This part joins a swivel castor to the end of a rack's base runner. Take the castor's swivel axis as the datum.

Above it, the runner ends in two upright walls, 3 mm thick, with outer faces 58 mm apart. Their lower edges are flat for 36 mm either side of the axis. The joint to them is permanent. Below it, the castor has a 70 x 46 mm plate with four 6.6 mm holes at 54 x 30 mm, the long way along the runner. Its M6 screws come from below and reach 7.8 mm past the plate. The castor must be replaceable.

The wheel touches the floor 20 mm off the axis, in any direction, and can carry 2,800 N at rest. Indoors, dry floor. Quantity: 12,000 a year.

A flat plate is enough: 58 x 72 mm, so that the walls stand on it and can be welded along its outer edges with nothing to nest.

Thickness comes from the castor trailing sideways. The plate spans 52 mm between the walls, and the moment at its middle is 2,800 x 46/52 x 26 = 64,400 N mm. At 6 mm thick that gives 149 MPa against the 235 MPa yield of S235, even without help from the castor's own plate.

Six millimetres also gives an M6 thread six full turns, so the castor needs no loose nuts. The four holes sit at 30 x 54 mm. The blank is cropped from strip and the threads are cut after welding, so that heat and spatter can't spoil them.

CAD program (FreeCAD, mm):

```python
"""Castor seat. The floor of a runner's nose, tapped for the castor."""

import FreeCAD as App
import Part
from FreeCAD import Vector

THICK_T = 6
M6 = 6
PLATE_HOLES = (30, 54)
RUNNER_W = 58
NOSE_L = 72

seat = Part.makeBox(
    RUNNER_W, NOSE_L, THICK_T, Vector(-RUNNER_W / 2, -NOSE_L / 2, -THICK_T / 2)
)
holes = [
    Part.makeCylinder(
        M6 / 2,
        THICK_T + 2,
        Vector(sx * PLATE_HOLES[0] / 2, sy * PLATE_HOLES[1] / 2, -THICK_T / 2 - 1),
    )
    for sx in (-1, 1)
    for sy in (-1, 1)
]
seat = seat.cut(holes)

result = seat
Part.show(result)
```
